Each arm of a camera head's fork has a 12 mm deep pocket full of small drives or electronics, and this lid closes it. With x running rearward from the tilt axis, the pocket follows a taut belt round circles of radius 17.5 mm at the origin, 15.3 mm at x = 24 and 38 with y = ±6, and 14.3 mm at x = 57. The arm's nose is rounded to 19.5 mm about the origin. M2.5 threads lie at (29, 0), on a post inside the pocket with its own small seal, and at (57, ±18), outside it. There is no room for a screw in the nose. Parts in the pocket come within 0.2 mm of the arm's face and, close under it, within 2.3 mm of the pocket's wall. Inside is gas at 1.5 bar, outside sewage and knocks. Both arms take the same lid, 400 a year.

Gas pushes on about 3,000 mm² with 0.15 MPa, or 450 N, and the nose reaches 47 mm beyond the nearest screw. A flat gasket would lift there. I put the seal on a rim that enters the pocket, with an O-ring against the pocket's wall. It then seals without clamping force. The gas force acts about 3 mm ahead of the middle M2.5 screw, so that screw carries slightly more than the whole of it, about 500 N.

The rim is 3.6 mm deep and 2.2 mm wide, with 0.04 mm of slip. It also stiffens the nose. Inside the rim the lid's underside is flat, because parts come to within 0.2 mm of it.

The plate is 3 mm thick. Ahead of the middle screw the gas pushes on the free nose with about 240 N on a 21 mm lever. The plate alone, 40 mm wide beside the screw's hole, would see 240 × 21 / (40 × 3² / 6) = 84 MPa, and the rim takes part of that. The screws are countersunk and the edge is chamfered 1 mm, so nothing catches. It is milled from 6061-T6 plate and anodised. The outline is the same above and below the x axis, so one lid fits both arms.

The part in CadQuery (millimetres):

```python
"""Cheek cover. Its rim stiffens the nose and seals against the pocket's wall, so the seal asks no force of the screws."""

from math import acos, atan2, cos, degrees, hypot, radians, sin
import cadquery as cq

CLEARANCE = {1.6: 1.8, 2: 2.4, 2.5: 2.9, 3: 3.4, 4: 4.5}  # ISO 273 medium
SLIP = 0.04
GROOVE = {1.5: (2.1, 1.15), 2: (2.8, 1.55)}  # O-ring cord: width and depth of its groove
CHEEK_R = 19.5
CHEEK_SCREWS = [(29, 0), (57, -18), (57, 18)]
CHEEK_COVER_T = 3
CHEEK_POCKET = [(0, 0, 17.5), (24, -6, 15.3), (38, -6, 15.3), (57, 0, 14.3), (38, 6, 15.3), (24, 6, 15.3)]  # centres and radii
CHEEK_RIM = 3.6
CHEEK_RIM_W = 2.2
CHEEK_SEAL_AT = 1.85


def polar(r, angle):
    return r * cos(radians(angle)), r * sin(radians(angle))


def belt(circles, inset=0, z=0):
    """The outline, at height z, of a taut belt round circles (x, y, radius), which follow each other anticlockwise."""
    spans = []
    for (x0, y0, r0), (x1, y1, r1) in zip(circles, circles[1:] + circles[:1]):
        outward = degrees(atan2(y1 - y0, x1 - x0) - acos((r0 - r1) / hypot(x1 - x0, y1 - y0)))
        start = cq.Vector(x0, y0) + cq.Vector(*polar(r0 - inset, outward))
        end = cq.Vector(x1, y1) + cq.Vector(*polar(r1 - inset, outward))
        spans.append((start, end))
    sketch = cq.Workplane("XY", origin=(0, 0, z)).moveTo(spans[0][0].x, spans[0][0].y)
    for (_, end), (onward, _) in zip(spans, spans[1:] + spans[:1]):
        sketch = sketch.lineTo(end.x, end.y).tangentArcPoint((onward.x, onward.y), relative=False)
    return sketch.close()


def ring(outer, inner, start, end):
    """The band between two insets of the pocket's outline, from height start to end."""
    height = end - start
    return (
        belt(CHEEK_POCKET, outer, start).extrude(height)
        .cut(belt(CHEEK_POCKET, inner, start).extrude(height))
    )


def cheek_outline():
    nose = CHEEK_R - 1
    return (
        cq.Workplane("XY")
        .moveTo(*polar(nose, 101))
        .threePointArc((-nose, 0), polar(nose, 259))
        .threePointArc((43, -23.5), (66, -22.5))
        .threePointArc((76, 0), (66, 22.5))
        .threePointArc((43, 23.5), polar(nose, 101))
        .close()
    )


width, depth = GROOVE[1.5]
cover = cheek_outline().extrude(CHEEK_COVER_T).faces(">Z").edges().chamfer(1)
cover = cover.union(ring(SLIP, CHEEK_RIM_W, -CHEEK_RIM, 0))
cover = cover.cut(ring(0, depth, -CHEEK_SEAL_AT - width / 2, -CHEEK_SEAL_AT + width / 2))

# For ISO 10642 heads
cover = (
    cover.faces(">Z").workplane(origin=(0, 0, CHEEK_COVER_T))
    .pushPoints(CHEEK_SCREWS)
    .cskHole(CLEARANCE[2.5], 2.24 * 2.5, 90, depth=CHEEK_COVER_T)
)

result = cover
```
